This is the right-hand roof panel of a furnace cabinet, over the bay with the electrics. Datum: the cabinet's front left corner on the bench, x right, y back, z up.

The cabinet is 500 wide, 430 deep and 500 high. The left roof panel ends at x 289.7. A partition below has a flange from x 270 to 310 with its top at z 498.5, and M3 threads at x 299, y 120 and 300. On the right, frame and rear panel have their outer faces at x 498.5, with M3 threads at y 46, 351 and 421, z 490. The side panel stops at z 479.5, and the front panel at y 33.

Two feet of a sampler stand on the roof at x 454, y 48 and 320, with up to 60 N each. The bay holds 230 V, so the panel must be earthed through its screws. Solvent may be spilt on it. It comes off for service. 200 a year.

A flat top with one flange down the right side covers the bay and reaches every thread given. The flange ends at z 480, half a millimetre above the side panel. The top starts at x 290.3, which leaves a 0.6 mm seam over the partition, where the flange below backs it. The flange doesn't seal it: spilt solvent can creep between the sheets and drip from the flange's edge at x 310 onto the electrics. It can also get in under the heads of the top screws. Aluminium tape 40 mm wide, from x 270 to 310, therefore closes the seam from above and covers these heads, round which it is pressed down. It has nearly 20 mm of glue on either side of the seam, and is renewed whenever the panel has been off. Solvent softens the glue from the tape's edges, so a spill must still be wiped up at once.

The sheet is 1.5 mm DC01 steel. Between partition flange and right side it spans 190 mm, and a foot stands 46 mm from the right. The front foot is only 15 mm from the edge, so I count on a strip 65 mm wide: 60 N gives 60 × 46 × 144 / 190 = 2,090 N mm, or 86 MPa. That is below yield, so the sheet holds without a stiffener, though it sags by about 1 mm.

Laser cutting and a single bend make it without a tool of its own. Five 3.4 mm holes take the screws, two from above and three from the side. Powder coat protects the steel from spills. The seats of the five screw heads are masked from it, so that each screw bears on bare steel and earths the panel. Tape and masking have no shape of their own in the model below; a comment names them.

The part in build123d (millimetres):

```python
"""Bay roof."""

from collections import namedtuple
from build123d import *

Row = namedtuple("Row", "points way")  # a row of screws: where the heads bear, and the way they are driven
RIGHT = (1, 0, 0)
BACK = (0, 1, 0)
DOWN = (0, 0, -1)
UP = (0, 0, 1)
CLEAR_M3 = 3.4


def facing(at, way, x=None):
    """The place at a point whose z points along way."""
    return Location(Plane(origin=at, z_dir=way, x_dir=x or (BACK if abs(way[0]) > 0.9 else RIGHT)))


def spot(place, x=0, y=0, z=0):
    """A point of a placed piece."""
    return (place * Pos(x, y, z)).position


HEIGHT = 500
FUR_W = 500
FUR_D = 430
SKIN = 1.5
FRAME_Y = 33
ROOF_SEAM = 480
SIDE_SCREW_Y = 46
SIDE_SCREW_BACK = 9
ROOF_SCREW_Z = 490
ROOF_SCREW_Y = 351
ROOF_SPLIT, SEAM_GAP = 290, 0.6  # the furnace's roof is two panels, which meet over the partition
SPLIT_SCREWS = [Row([(ROOF_SPLIT + dx, y, HEIGHT) for y in (120, 300)], DOWN) for dx in (-9, 9)]  # under the sampler
ACROSS = {"x": (Plane.YZ, RIGHT), "y": (Plane.XZ, BACK), "z": (Plane.XY, UP)}
CUT = Mode.SUBTRACT


def prism(axis, sketch, start, end, mode=Mode.ADD, at=Pos()):
    """Extrudes a sketch along an axis; the sketch has the other two coordinates in their order."""
    plane, way = ACROSS[axis]
    faces = at * Pos(Vector(way) * start) * plane.location * sketch
    extrude(faces.faces(), amount=end - start, dir=spot(at, *way) - spot(at), mode=mode)


def outline(corners):
    """A sketch through corners (u, v), or (u, v, radius) where one is rounded."""
    with BuildSketch(mode=Mode.PRIVATE) as sketch:
        Polygon(*[c[:2] for c in corners], align=None)
        for u, v, radius in (c for c in corners if len(c) == 3):
            fillet(sketch.vertices().sort_by_distance((u, v, 0))[0], radius)
    return sketch.sketch


def fold(axis, line, t, start, end, at=Pos()):
    """Sheet of thickness t along a line, on the inner side of its first bend. All bends have an inner radius of t."""
    points = [Vector(p) for p in line]
    ways = [(b - a).normalized() for a, b in zip(points, points[1:])]
    turns = [1 if a.cross(b).Z > 0 else -1 for a, b in zip(ways, ways[1:])]
    sides = [Vector(-w.Y, w.X) * turns[0] for w in ways]
    near, far = [line[0]], [points[0] + sides[0] * t]
    far = [(far[0].X, far[0].Y)]
    for point, a, b, turn in zip(points[1:], sides, sides[1:], turns):
        other = point + (a + b) * (t / (1 + a.dot(b)))
        near.append((point.X, point.Y, 2 * t if turn == turns[0] else t))
        far.append((other.X, other.Y, t if turn == turns[0] else 2 * t))
    last = points[-1] + sides[-1] * t
    prism(axis, outline([*near, line[-1], (last.X, last.Y), *far[::-1]]), start, end, at=at)


def drill(row, d, depth=8, start=0):
    """Holes along a row of screws, from start to depth under their heads."""
    with Locations(*[facing(Vector(p) + Vector(row.way) * start, tuple(row.way)) for p in row.points]):
        Cylinder(d / 2, depth - start, align=(Align.CENTER, Align.CENTER, Align.MIN), mode=CUT)


def roof_screws(w, d, side):
    return Row([(w * (side > 0), y, ROOF_SCREW_Z) for y in (SIDE_SCREW_Y, d - SIDE_SCREW_BACK, *[ROOF_SCREW_Y] * (w == FUR_W))], (-side, 0, 0))


def roof(w, d, line, sides):
    fold("y", line, SKIN, FRAME_Y + 0.2, d)
    for side in sides:
        drill(roof_screws(w, d, side), CLEAR_M3)


# The seats of all five screws are masked from the powder. Aluminium tape 40 wide, from x 270 to 310, closes the seam and covers the top screws
with BuildPart() as cover:
    roof(FUR_W, FUR_D, [(ROOF_SPLIT + SEAM_GAP / 2, HEIGHT), (FUR_W, HEIGHT), (FUR_W, ROOF_SEAM)], [1])
    drill(SPLIT_SCREWS[1], CLEAR_M3)

result = cover.part
```
